- One of four legs between a 25 kg drone's body and its two skids. It leans 20 degrees outwards.
- Upper seat: a 20.1 mm bore, 32 mm deep, with a shoulder at its top. This shoulder is the datum.
- An M3 bolt crosses the seat 22 mm below the shoulder, parallel to the skid.
- Lower seat: a 20 mm bore that clamps the last 28 mm, with its floor 427 mm from the datum. The skid's axis lies 12 mm further on.
- Worst landing: 370 N straight up at the skid's axis.
- Used on grass and dusty tracks, -20 to 50 °C. Schools replace it themselves.
- Yearly need: 4,000.

Both seats are round, so I use drawn tube, 20 mm outside. What remains to settle is the wall.

The landing force has a lever of (427 + 12 - 32) × sin 20° = 139 mm about the mouth of the upper seat, which gives 51 N m. With a 1.5 mm wall the section modulus is 375 mm³ and the bending stress 137 MPa; the push along the tube adds 4. 6061-T6 yields at about 240, so the tube springs back from the worst landing.

It is sawn to 427 mm and needs just one more cut: a 3.2 mm cross hole, 22 mm from the top, drilled in a jig. The hole runs parallel to the skid, so it lies on the neutral axis when the leg bends outwards, and costs little strength. The foot is only clamped and has no hole. Anodising protects it from wet grass and scuffs.

The part in CadQuery (millimetres):

```python
"""Leg. From its top end down -z, with a cross hole for the socket's bolt."""

import math
import cadquery as cq

ARM_Z = 460
BODY_HALF = 23
LEG_D = 20
LEG_WALL = 1.5
LEG_LEAN = 20
SKID_Z = 15
LEG_SPAN = (ARM_Z - BODY_HALF - SKID_Z) / math.cos(math.radians(LEG_LEAN))
LEG_TOP, LEG_FOOT = 10, 12  # the tube's ends, from the body and from the skid's axis
LEG_L = round(LEG_SPAN) - LEG_TOP - LEG_FOOT
LEG_SCREW = 32

leg = cq.Workplane("XY").circle(LEG_D / 2).circle(LEG_D / 2 - LEG_WALL).extrude(-LEG_L)
hole = (
    cq.Workplane("XZ", origin=(0, 0, LEG_TOP - LEG_SCREW))
    .circle(3.2 / 2)
    .extrude(LEG_D, both=True)
)

result = leg.cut(hole)
```
